An optical drive, 146 x 41.3 mm and up to 1 kg, has to be held in the upper front of a computer case, and its holder must also tie the front wall to the uprights below. With x from mid-width, y from the front wall's outer face and z from the table, the drive's front is at y -14 and its underside at z 323, with M3 side screws at y 38.4 and 117.6, z 333 and 344.8, which need some adjustment along y. The wall's inner face is at y 0.6, with 3.4 mm holes at x ±66, z 313.5 and 374.5; the uprights end at z 320.9 with holes at x 60, y 45, 95 and 122, reached only from above by a riveter with a 20 mm nose. An earth lug needs an M3 thread on the left at y 25, z 371; 60,000 a year.

A U of 0.6 mm galvanised steel does both jobs: its cheeks hold the drive, and its floor ties wall and uprights together. The cheeks stand 146.4 mm apart, 0.4 more than the drive.

The drive slides in on two beads 1.5 mm high, which lift it clear of the rivet heads in the floor. The screw slots are 12 mm long, so the drive can shift about 4 mm either way.

Both cheeks have a lip along the top. The left one is 8 mm wide, the right only 2.5, because the riveter must pass it to stand square on the rivets at x 60. Tabs at the front meet the wall's four holes.

The earth thread is a formed collar in the left cheek, above the drive. A progressive die makes the cage, and the zinc stays bare so that the earth passes through each lap.

CAD program (CadQuery, mm):

```python
"""Drive cage. A U whose floor ties both cheeks to the front wall and the uprights below. The optical drive slides in on two beads."""

import cadquery as cq

SIDES = (-1, 1)
T, BEND_R = 0.6, 0.6  # sheet and inner bend radius
BEND = BEND_R + T  # a bend ends this far from the outer corner
RIVET_HOLE = 3.4
COLLAR_H = 0.7
M3 = 3
BEAD_H = 1.5
TRAY_X = 72.6
TRAY_FLOOR_Y = (122, 230, 308)
DISK_RIVETS_Y = (45, 95)
CARRIER_GAP = 20
BAY_X, BAY_Z, BAY_H, DRIVE_Y = TRAY_X + T, 344, 42, -14
DRIVE_Z = BAY_Z - BAY_H / 2  # the drive's underside; its tray runs 16 to 37 above this, its button lies 9 to 14 above
DRIVE_SCREWS = [(DRIVE_Y + y, DRIVE_Z + z) for y in (52.4, 131.6) for z in (10, 21.8)]  # SFF-8551, M3
CAGE_Z, CAGE_L, CAGE_TAB_X, CAGE_ROW, CAGE_RIVET_X = DRIVE_Z - BEAD_H - T, 140, 66, 30.5, 60
CAGE_LIPS = (8, 2.5)  # left and right; the right one lets a riveter's nose of 20 stand square on the rivets below it
CAGE_BEAD, CAGE_BEADS = (110, 10, 4), [(s * 42, CAGE_L / 2) for s in SIDES]
EARTH_SCREW = (25, 371)

x, tab = BAY_X + T / 2, BAY_Z + CAGE_ROW
outer_x, floor_top, top = BAY_X + T, CAGE_Z + T, tab + 9 + T / 2
front = T + BEND  # the cheeks and the floor start behind the front bends

# Floor, cheeks and lips
cage = (
    cq.Workplane("XY", origin=(0, front, CAGE_Z))
    .box(2 * outer_x, CAGE_L - front, top - CAGE_Z, centered=(True, False, False))
    .edges("|Y")
    .fillet(BEND)
    .faces("|Y")
    .shell(-T)
)
left, right = CAGE_LIPS[0] - x, x - CAGE_LIPS[1]
opening = cq.Workplane("XY", origin=(left, 0, top - 2 * T)).box(right - left, 2 * CAGE_L, 3 * T, centered=False)
cage = cage.cut(opening).edges("|Z").filter(lambda e: e.Center().z > top - T).fillet(1.5)

# Tabs that turn in from the cheeks
tabs = (
    cq.Workplane("XY", origin=(0, 0, tab - 6))
    .moveTo(outer_x, 5)
    .lineTo(outer_x, front)
    .tangentArcPoint((outer_x - BEND, T), relative=False)
    .lineTo(CAGE_TAB_X - 7, T)
    .lineTo(CAGE_TAB_X - 7, 2 * T)
    .lineTo(outer_x - BEND, 2 * T)
    .tangentArcPoint((BAY_X, front), relative=False)
    .lineTo(BAY_X, 5)
    .close()
    .extrude(12)
    .edges("|Y and <X")
    .fillet(1.5)
)

# Flanges that turn down from the floor, with a gap for the strip's carrier
flange_end = BAY_Z - CAGE_ROW - 6
flanges = (
    cq.Workplane("YZ", origin=(CARRIER_GAP / 2, 0, 0))
    .moveTo(5, floor_top)
    .lineTo(front, floor_top)
    .tangentArcPoint((T, floor_top - BEND), relative=False)
    .lineTo(T, flange_end)
    .lineTo(2 * T, flange_end)
    .lineTo(2 * T, floor_top - BEND)
    .tangentArcPoint((front, CAGE_Z), relative=False)
    .lineTo(5, CAGE_Z)
    .close()
    .extrude(BAY_X - 2 - CARRIER_GAP / 2)
    .edges("|Y and <Z")
    .fillet(1.5)
)
for part in (tabs, flanges):
    cage = cage.union(part).union(part.mirror("YZ"))

# Drive screws, front rivets and floor rivets
drive_slots = cq.Workplane("YZ").pushPoints(DRIVE_SCREWS).slot2D(12, 3.4).extrude(BAY_X + 2, both=True)
front_rivets = (
    cq.Workplane("XZ", origin=(0, 2 * BEND, BAY_Z))
    .rarray(2 * CAGE_TAB_X, 2 * CAGE_ROW, 2, 2)
    .circle(RIVET_HOLE / 2)
    .extrude(2 * BEND)
)
floor_rivets = (
    cq.Workplane("XY", origin=(0, 0, CAGE_Z - T))
    .pushPoints([(CAGE_RIVET_X, v) for v in (*DISK_RIVETS_Y, TRAY_FLOOR_Y[0])])
    .circle(RIVET_HOLE / 2)
    .extrude(3 * T)
)
cage = cage.cut(drive_slots).cut(front_rivets).cut(floor_rivets)

# Tapped collar for the earth screw
collar = cq.Workplane("YZ", origin=(-BAY_X, 0, 0)).center(*EARTH_SCREW).circle((M3 + T) / 2).extrude(COLLAR_H)
thread = cq.Workplane("YZ", origin=(-BAY_X - 2, 0, 0)).center(*EARTH_SCREW).circle(M3 / 2).extrude(4)
cage = cage.union(collar).cut(thread)

# Stiffening beads that rise from the floor, with walls at 45 degrees
for bead_x, bead_y in CAGE_BEADS:
    bead = (
        cq.Workplane("XY", origin=(bead_x, bead_y, CAGE_Z))
        .box(CAGE_BEAD[1] + 2 * BEAD_H, CAGE_BEAD[0] + 2 * BEAD_H, T + BEAD_H, centered=(True, True, False))
        .edges("|Z")
        .fillet(CAGE_BEAD[2] + BEAD_H)
        .faces(">Z")
        .edges()
        .chamfer(BEAD_H)
    )
    cage = cage.union(bead).cut(bead.translate((0, 0, -T)))

result = cage
```
